The robot's computer and control board ride together on one support in the nose, above four rubber mounts that keep sill shocks away from them. The mounts have M4 threads at the corners of a 70 × 310 mm rectangle, whose centre is the datum, with x along the 70 side. The computer is 117 × 112 mm, weighs 0.9 kg, sits at (−5, −90) and is screwed from below by two M4 at (−40, −30) and (40, 30) from its own centre. The board, 76 × 170 mm, sits at (−5, 59), 6 mm clear of the surface, and has M3 holes at (±33, ±80) from its own centre; besides its corners it needs four supports under its sockets, at (−20, −20), (−10, 30), (21, −12) and (26, 40) from that centre, since plugs are pushed in from above. There is room for 140 × 370 mm. We build 20 a year.

About a kilogram on four soft mounts needs little strength, so a flat blank will do: 2 mm aluminium 5052, laser-cut, with no bends. At 118 × 330 mm it just covers the computer's 117 mm and puts 10 mm of metal beyond the end mounts' centres.

Computer and board lie side by side with 8 mm between them. Both can then be fitted and wired on the bench, and the shelf goes in as one unit with four screws.

The mount and computer holes are 4.5 mm, for M4. The board's eight holes are 4.2 mm and take pressed-in M3 standoffs, 8 mm long, which leave 6 mm above the sheet. Four stand at the board's corners and four under its sockets, so pushing a plug home doesn't bend the board. The corners are rounded to 8 mm to spare hands and cables.

CAD program (build123d, mm):

```python
"""Shelf. x counts from the robot's middle, so the centre of the four mounts lies at (290, 0); z = 0 is the underside."""

from build123d import *

SHELF = (118, 330, 2)
SHELF_X = 285
MOUNTS = [(x, y) for x in (255, 325) for y in (-155, 155)]
COMPUTER_Y = -90
COMPUTER_HOLES = [(-40, -30), (40, 30)]
CONTROL_Y = 59
CONTROL_HOLES = [(x, y) for x in (-80, 80) for y in (-33, 33)] + [(-20, 20), (30, 10), (-12, -21), (40, -26)]  # the inner ones take the plugs' push


def moved(points, by):
    return [(x + by[0], y + by[1]) for x, y in points]


def boss(d, low, high, at=((0, 0),), on=Plane.XY, mode=Mode.ADD):
    with Locations(*[on.location * Pos(x, y, (low + high) / 2) for x, y in at]):
        Cylinder(d / 2, high - low, mode=mode)


def bore(d, low, high, at=((0, 0),), on=Plane.XY):
    boss(d, low, high, at, on, Mode.SUBTRACT)


def block(xs, ys, zs, corner=0, on=Plane.XY, mode=Mode.ADD):
    with BuildSketch(on.offset(zs[0])) as sketch:
        with Locations((sum(xs) / 2, sum(ys) / 2)):
            size = abs(xs[1] - xs[0]), abs(ys[1] - ys[0])
            RectangleRounded(*size, corner) if corner else Rectangle(*size)
    extrude(sketch.sketch, zs[1] - zs[0], dir=on.z_dir, mode=mode)


def span(size, middle=0):
    return middle - size / 2, middle + size / 2


COMPUTER_SCREWS, CONTROL_SCREWS = moved(COMPUTER_HOLES, (SHELF_X, COMPUTER_Y)), [(SHELF_X - y, CONTROL_Y + x) for x, y in CONTROL_HOLES]

with BuildPart() as shelf:
    block(span(SHELF[0], SHELF_X), span(SHELF[1]), (0, SHELF[2]), 8)
    bore(4.5, 0, SHELF[2], MOUNTS + COMPUTER_SCREWS)
    bore(4.2, 0, SHELF[2], CONTROL_SCREWS)

result = shelf.part
```
